In a ballscrew stage, this bracket carries the thrust from the ball nut up to the carriage. Datum: the screw's axis, at the face where the nut's flange seats; the bracket lies behind that face.

Requirements:
- Ball nut: body 28 mm diameter, reaching 45 mm behind the face; flange 48 mm, with six M5 screws on a 38 mm circle at 0, ±45, 180 and ±135° from horizontal.
- Carriage: flat underside 25 mm above the axis; four M6 screws from above, 9 and 27 mm behind the face, 22 mm either side of the axis.
- The nut must be able to settle on the screw's line before it is tightened.
- Peak thrust 968 N, both ways; about 3 kN in an end crash.
- Room: guide blocks 60 mm either side of the axis, the base 27 mm below it.
- 300 a year.

Thrust acts 25 mm below the carriage joint, so the bracket must resist tipping as well as pushing. A plain block does this: 36 mm long, 60 wide and 46 high, milled from 6061-T6 bar.

At 3 kN the moment is 75 N m. About the block's rear edge, the two front M6 screws are 27 mm away and take some 1,400 N each, which is little for M6. Their threads are 13 mm deep, about twice the diameter; the M5 threads for the flange are 15 mm deep.

The bore is 28.2 mm, so the nut has 0.1 mm of room all round and finds its place on the screw before its flange is clamped. The underside is 21 mm below the axis. That leaves 6.9 mm of metal under the bore and 6 mm of air above the base.

CAD program (CadQuery, mm):

```python
"""Nut bracket. Nut housing 16."""

from math import cos, radians, sin
import cadquery as cq

AXIS_Z = 45
RAIL_Z = 40
UNDER_Z = RAIL_Z + 30
NUT_D = 28
NUT_PCD = 38
BRACKET_L, BRACKET_W, BRACKET_Z = 36, 60, (-21, UNDER_Z - AXIS_Z)
BOTH = (-1, 1)


def circle_of(pcd, angles=(45, 135, 225, 315)):
    return [(pcd / 2 * cos(radians(a)), pcd / 2 * sin(radians(a))) for a in angles]


def core(d, depth, pitch):
    """The drilling under a thread."""
    return round(d - pitch, 1), depth + 3 * pitch


NUT_CIRCLE = circle_of(NUT_PCD, (-45, 0, 45, 135, 180, 225))
BRACKET_GRID = [(x, s * 22) for x in (9, 27) for s in BOTH]
NUT_BORE = NUT_D + 0.2
NUT_TAPS = (5, 15, 0.8)  # diameter, tapped depth, pitch
BRACKET_TAPS = (6, 13, 1)


def drill(body, plane, points, d, depth):
    """Blind holes from the plane; a negative depth goes against its normal."""
    return body.copyWorkplane(plane).pushPoints(points).circle(d / 2).cutBlind(depth)


nut_face = cq.Workplane("YZ")
top_face = cq.Workplane("XY", origin=(0, 0, BRACKET_Z[1]))

bracket = (
    cq.Workplane("YZ")
    .center(0, (BRACKET_Z[0] + BRACKET_Z[1]) / 2)
    .rect(BRACKET_W, BRACKET_Z[1] - BRACKET_Z[0])
    .extrude(BRACKET_L)
)
bracket = drill(bracket, nut_face, [(0, 0)], NUT_BORE, BRACKET_L)

for d, depth in (NUT_TAPS[:2], core(*NUT_TAPS)):
    bracket = drill(bracket, nut_face, NUT_CIRCLE, d, depth)

for d, depth in (BRACKET_TAPS[:2], core(*BRACKET_TAPS)):
    bracket = drill(bracket, top_face, BRACKET_GRID, d, -depth)

result = bracket
```
